- Fixes a lift motor to the end of a drone's arm tube. Each arm has one motor above the tube and one below, each with its bracket; 320,000 a year.
- Datum: where motor axis and tube axis cross; x outward along the arm, z toward the motor.
- Tube: 50 mm outside, ends at x = -30, with a 6 mm hole toward the motor at x = -112.
- Motor: seats at z = 48; four M5 on a 66 mm circle, at 45°; a 37 mm bore centres it.
- Below the tube only: fixed 20 mm pipe on the motor axis, starting at z = 32, with an M3 screw from the outward side at z = 35.
- Speed controllers on both sides at y = ±39: M3 at x = -150 and -74, z = 23.5.
- Guards: M3 at x = -22, y = ±34.8, z = 33.
- Cables leave the tube's end for both sides. On the rear arms a 12 mm hose leaves it too, for an elbow close to the motor axis, between the tube's end and the pipe; a spanner must reach its nuts.
- 230 N thrust from each motor, 460 N on the arm.

Upper and lower brackets do the same job except for the pipe, so I make them one part; above the tube the pipe's boss stays empty. Each is half of a clamp round the tube. Three M4 screws pass through ears on one side and bite in threads on the other, so a second bracket, turned over, matches it. The halves stop 0.8 mm apart, which leaves the screws room to squeeze the tube.

The clamp grips the tube in two places, from x = -172 to -154 and from -71 to -32, with their middles about 111 mm apart. The 460 N at the motor axis load them with about 210 and 670 N. A peg in the tube's hole sets the angle.

Die-cast A380 suits the volume and the many faces. Under the motor stands a square cage, 72 mm across with 4 mm walls. Its sides are open, so cables and fittings can be reached. The controllers sit on the sides of a hollow deck over the tube. A reamed boss in the cage's top takes the pipe over 16 mm.

The part in CadQuery (millimetres):

```python
"""Motor bracket. One of two like halves that clamp the arm tube: an open cage under the motor, and a deck for the controllers. Beyond the tube, a washer fills the gap between each pair of ears."""

import math
import cadquery as cq

CLEAR = {3: 3.4, 4: 4.5, 5: 5.5, 6: 6.4}
TUBE_D = 50
TUBE_BORE = 46
MOTOR_Z = 48
MOTOR_PCD = 66
BEARING_D = 37
CLAMP_GAP, EAR_T, CAGE, CAGE_WALL, SADDLE_W = 0.4, 7.5, 36, 4, 39
SADDLE_END, DECK = -172, (-157, -68, 29.5)
CLAMP_BOLTS = [(-165.5, 33.5), (-63.5, 33.5), (67.5, 24)]
PEG_X = -112  # clocks the bracket on the tube
ESC_X = -112
ESC_SCREW = (38, 23.5)
GUARD_SCREW = (-22, 33)
STEM_D = 20
STEM_Z = (-32, -168)
STEM_SCREW = (14.6, 0, 35)


def pad(x0, x1, y0, y1, r, z0, z1, draft):
    """A block with rounded corners, narrowing upward by the draft."""
    profile = cq.Sketch().rect(x1 - x0, y1 - y0).vertices().fillet(r)
    return (
        cq.Workplane("XY", origin=((x0 + x1) / 2, (y0 + y1) / 2, z0))
        .placeSketch(profile)
        .extrude(z1 - z0, taper=draft)
    )


top = MOTOR_Z - CAGE_WALL

# saddle over the tube
part = (
    cq.Workplane("XY")
    .polyline([(SADDLE_END, 0), (SADDLE_END + 1, 28.5), (-30, 28.5), (-30, 0)])
    .close()
    .revolve(360, (0, 0), (1, 0))
    .intersect(
        cq.Workplane("XY", origin=(0, 0, CLAMP_GAP)).box(400, 100, 50, centered=(True, True, False))
    )
)
part = part.union(pad(SADDLE_END - 0.5, -28, -SADDLE_W + 0.3, SADDLE_W - 0.3, 5, CLAMP_GAP, EAR_T, 2))

# deck for the controllers
deck = (
    cq.Workplane("ZX", origin=(0, -SADDLE_W, 0))
    .polyline([(CLAMP_GAP, DECK[0]), (DECK[2], DECK[0] + 1), (DECK[2], DECK[1] - 1), (CLAMP_GAP, DECK[1])])
    .close()
    .extrude(2 * SADDLE_W)
    .edges("|Y")
    .edges(">Z")
    .fillet(3)
)
part = part.union(deck)

# motor cage
part = part.union(pad(-CAGE, CAGE, -CAGE, CAGE, 10, CLAMP_GAP, MOTOR_Z, 2))

# front ears and their ribs
x, y = CLAMP_BOLTS[2]
for s in (1, -1):
    part = part.union(pad(30, x + 5.5, s * y - 5.5, s * y + 5.5, 4, CLAMP_GAP, EAR_T, 2))
slope = (
    cq.Workplane("ZX", origin=(0, -40, 0))
    .polyline([(EAR_T, 30), (26, 30), (EAR_T, x - 6)])
    .close()
    .extrude(80)
)
ribs = (
    cq.Workplane("XY", origin=(0, 0, EAR_T))
    .pushPoints([((30 + x - 5) / 2, y), ((30 + x - 5) / 2, -y)])
    .rect(x - 5 - 30, 4)
    .extrude(30 - EAR_T, taper=1.5)
    .intersect(slope)
)
part = part.union(ribs)

# motor spigot
lean = 1.5 * math.tan(math.radians(2))
spigot_r = (BEARING_D - 0.15) / 2
spigot = (
    cq.Workplane("XZ")
    .polyline([
        (31 / 2, MOTOR_Z),
        (spigot_r, MOTOR_Z),
        (spigot_r - lean, MOTOR_Z + 1.5),
        (31 / 2 + lean, MOTOR_Z + 1.5),
    ])
    .close()
    .revolve(360, (0, 0), (0, 1))
)
part = part.union(spigot)

# inside of the cage, and its windows
inner = CAGE - CAGE_WALL
part = part.cut(pad(-inner, inner, -inner, inner, 6, 0, top, 2))
side_windows = (
    cq.Workplane("ZX", origin=(0, -CAGE - 1, 0))
    .polyline([(0, -19), (38, -12), (38, 12), (0, 19)])
    .close()
    .extrude(2 * (CAGE + 1))
    .edges("|Y")
    .edges(">Z")
    .fillet(6)
)
front_window = (
    cq.Workplane("YZ", origin=(20, 0, 0))
    .polyline([(-17, 0), (-12, 38), (12, 38), (17, 0)])
    .close()
    .extrude(CAGE + 1 - 20)
    .edges("|X")
    .edges(">Z")
    .fillet(6)
)
part = part.cut(side_windows).cut(front_window)

# inside of the deck, and the tube
part = part.cut(
    pad(DECK[0] + 3.5, DECK[1] - 3.5, -SADDLE_W + 4.5, SADDLE_W - 4.5, 2, 0, DECK[2] - 3, 2)
)
part = part.cut(
    cq.Workplane("YZ", origin=(SADDLE_END - 2, 0, 0)).circle(TUBE_D / 2).extrude(-25 - (SADDLE_END - 2))
)

# peg and stem boss, narrowing downward
peg = (
    cq.Workplane("YX", origin=(PEG_X, 0, DECK[2] - 2))
    .circle(5.9 / 2)
    .extrude(DECK[2] - 2 - TUBE_BORE / 2, taper=3)
)
boss_h = top + 1 + STEM_Z[0]
boss = cq.Workplane("YX", origin=(0, 0, top + 1)).circle((STEM_D + 7) / 2).extrude(boss_h, taper=2)
flat_x = STEM_SCREW[0] + 0.08
screw_pad = (
    cq.Workplane("YX", origin=((9 + flat_x) / 2, 0, top + 1))
    .rect(8, flat_x - 9)
    .extrude(boss_h, taper=0.6)
)
part = part.union(peg).union(boss).union(screw_pad)

# clamp bolts: clear on one side, tapped M4 on the other
part = part.cut(cq.Workplane("XY").pushPoints(CLAMP_BOLTS).circle(CLEAR[4] / 2).extrude(EAR_T + 1))
part = part.cut(
    cq.Workplane("XY").pushPoints([(x, -y) for x, y in CLAMP_BOLTS]).circle(4 / 2).extrude(EAR_T + 1)
)

# motor screws and stem bore
part = part.cut(
    cq.Workplane("XY", origin=(0, 0, top - 1))
    .polarArray(MOTOR_PCD / 2, 45, 360, 4)
    .circle(CLEAR[5] / 2)
    .extrude(CAGE_WALL + 2)
)
part = part.cut(
    cq.Workplane("XY", origin=(0, 0, -STEM_Z[0] - 1))
    .circle((STEM_D + 0.03) / 2)
    .extrude(MOTOR_Z + 1 - (-STEM_Z[0] - 1))
)

# M3 screws: stem, controllers and guard
part = part.cut(
    cq.Workplane("YZ", origin=(STEM_SCREW[0] - 6, 0, STEM_SCREW[2])).circle(3 / 2).extrude(7)
)
part = part.cut(
    cq.Workplane("XZ", origin=(0, SADDLE_W + 1, 0))
    .pushPoints([(ESC_X - ESC_SCREW[0], ESC_SCREW[1]), (ESC_X + ESC_SCREW[0], ESC_SCREW[1]), GUARD_SCREW])
    .circle(3 / 2)
    .extrude(2 * (SADDLE_W + 1))
)

result = part
```
